A servo's three-wire lead leaves through a thin aluminium cover, and the truck's suspension flexes it all the time. The insulation must not rub on the metal edge, and dust should stay out.

- Wires: three, 0.95 mm over the insulation, side by side at 1 mm pitch.
- Hole in the cover: 4 × 2 mm with round ends, through a 0.5 mm floor.
- Inside, the hole lies close to the cover's wall. A recess of 4.3 × 2.6 mm with round ends, centred on the hole, is cut into that wall; on the other side the floor is open.
- The circuit board lies 1.2 mm above the inner face. Leave at least 0.6 mm beneath it for a bead of adhesive, which takes the pull on the lead.
- The piece must not slip out through the hole, nor stand proud outside.
- 10,000 a year.

The lead moves constantly, so I want a soft material that keeps its grip: silicone, moulded in a simple shut mould that parts under the flange.

The lower part fills the 4 × 2 mm hole and is 0.5 mm high, flush with the outer face. The flange fills the recess at 4.3 × 2.6 mm and is also 0.5 mm thick. It overhangs the hole by 0.3 mm along the sides and 0.15 mm at the ends, so the grommet cannot leave outward, and 0.7 mm remains for the adhesive.

One slot takes all three wires, since separate 0.8 mm holes at 1 mm pitch would leave only 0.2 mm of rubber between them, and the wires would squeeze that toward 0.05 mm. The slot follows the wires: it is three 0.8 mm holes joined by a slit 0.3 mm wide. The wires measure 0.95 mm, so the holes squeeze them. A slot with straight sides would not shut out the dust: it would leave hollows between the round wires, about 0.5 mm wide at the slot's sides and still 0.05 mm at the narrowest. Here silicone reaches between the wires from both sides, and they press it on into the slit. In cross-section, each pair of wires has about 0.1 mm² of silicone too much between them, and only 0.02 mm² of slit to fill. At least 0.6 mm of silicone lies between slot and metal.

CAD program (FreeCAD, mm):

```python
"""Grommet."""

import math

import FreeCAD as App
import Part
from FreeCAD import Vector

FLOOR = 0.5
CORE_PITCH = 1
GROMMET_L, GROMMET_W, FLANGE_L, FLANGE_W, FLANGE_T, GRIP = 4, 2, 4.3, 2.6, 0.5, 0.8  # its holes are narrower than the cores, and grip them
SLIT = 0.3  # joins the holes; the cores press silicone into it


def slot(length, width, height, z):
    """A round-ended bar, long in Y, standing on z."""
    r = width / 2
    y = length / 2 - r
    outline = Part.Wire([
        Part.LineSegment(Vector(r, -y, z), Vector(r, y, z)).toShape(),
        Part.Arc(Vector(r, y, z), Vector(0, y + r, z), Vector(-r, y, z)).toShape(),
        Part.LineSegment(Vector(-r, y, z), Vector(-r, -y, z)).toShape(),
        Part.Arc(Vector(-r, -y, z), Vector(0, -y - r, z), Vector(r, -y, z)).toShape(),
    ])
    return Part.Face(outline).extrude(Vector(0, 0, height))


body = slot(GROMMET_L, GROMMET_W, FLOOR, 0)
flange = slot(FLANGE_L, FLANGE_W, FLANGE_T, FLOOR)
grommet = body.fuse(flange).removeSplitter()

# Three holes and the slit, as one outline
r = GRIP / 2
x = SLIT / 2
h = math.sqrt(r**2 - x**2)  # where the slit meets a hole, from the hole's centre
p = CORE_PITCH
holes = Part.Wire([
    Part.LineSegment(Vector(x, h - p, 0), Vector(x, -h, 0)).toShape(),
    Part.Arc(Vector(x, -h, 0), Vector(r, 0, 0), Vector(x, h, 0)).toShape(),
    Part.LineSegment(Vector(x, h, 0), Vector(x, p - h, 0)).toShape(),
    Part.Arc(Vector(x, p - h, 0), Vector(0, p + r, 0), Vector(-x, p - h, 0)).toShape(),
    Part.LineSegment(Vector(-x, p - h, 0), Vector(-x, h, 0)).toShape(),
    Part.Arc(Vector(-x, h, 0), Vector(-r, 0, 0), Vector(-x, -h, 0)).toShape(),
    Part.LineSegment(Vector(-x, -h, 0), Vector(-x, h - p, 0)).toShape(),
    Part.Arc(Vector(-x, h - p, 0), Vector(0, -p - r, 0), Vector(x, h - p, 0)).toShape(),
])
grommet = grommet.cut(Part.Face(holes).extrude(Vector(0, 0, FLOOR + FLANGE_T)))

result = grommet.removeSplitter()
Part.show(result)
```
